Job: the mounting plate on top of a robot's welded pedestal.

Take the centre of the upper face as datum. The robot's cast base stands on three feet, each held by an M16 bolt at 260 mm radius, at 0°, 120° and 240°. The bolts reach 20 mm below the face. At 120° and 240° a hardened sleeve, 22 mm outside and 12 mm long, locates the foot; 8 mm of it stands up into the robot. Below is a welded box column, 300 mm square, with one side facing the 0° bolt, and a 12 mm gusset at the middle of each side.

One bolt may pull with 20 kN in an emergency stop. The robot must go back to the same place after an exchange. The column's inside must stay open at the top. The booth is dusty and wet. We need 1,500 a year, in small lots.

The robot needs a stiff face, threads, and two places that locate it. I laser-cut a disc of S235, 566 mm across and 20 mm thick, which leaves 15 mm of metal outside each thread.

The worst bolt stands 110 mm outside the column. At 20 kN it bends the plate with 2,200 N m. If only 220 mm of width carries that, the stress is 2.2 × 10⁶ / (220 × 20² / 6) = 150 MPa, before the gusset below helps. At this thickness S235 yields at 225 MPa.

The M16 threads go right through, so the robot can be bolted from above with no nut to hold. Two of them start with a seat of 22 mm, 4 mm deep, for the sleeves. Threads and seats are cut after welding, because weld heat would move them.

A 200 mm hole keeps the column open. The outer edges are chamfered 0.5 mm on both sides.

CAD program (CadQuery, mm):

```python
"""Top plate."""

import math
import cadquery as cq


def circle_of(count, radius):
    angles = [2 * math.pi * k / count for k in range(count)]
    return [(radius * math.cos(a), radius * math.sin(a)) for a in angles]


EDGE = 0.5
TOP_VENT = 200
TOP_D = 566
TOP_T = 20
FEET = circle_of(3, 260)
TAP_D = 16
SLEEVE_D, SLEEVE_DEPTH, SLEEVE_LEAD = 22, 4, 0.5


def make_top_plate():
    plate = (
        cq.Workplane("XY")
        .circle(TOP_D / 2)
        .extrude(-TOP_T)
        .edges("%CIRCLE")
        .chamfer(EDGE)
    )
    return (
        plate.faces(">Z")
        .workplane(origin=(0, 0, 0))
        .hole(TOP_VENT)
        .pushPoints(FEET)
        .hole(TAP_D)
        .pushPoints(FEET[1:])
        .circle(SLEEVE_D / 2)
        .cutBlind(-SLEEVE_DEPTH)
        # the sleeve seats' mouths: second smallest circles in the top face
        .faces(">Z")
        .edges(cq.selectors.RadiusNthSelector(1))
        .chamfer(SLEEVE_LEAD)
    )


result = make_top_plate()
```
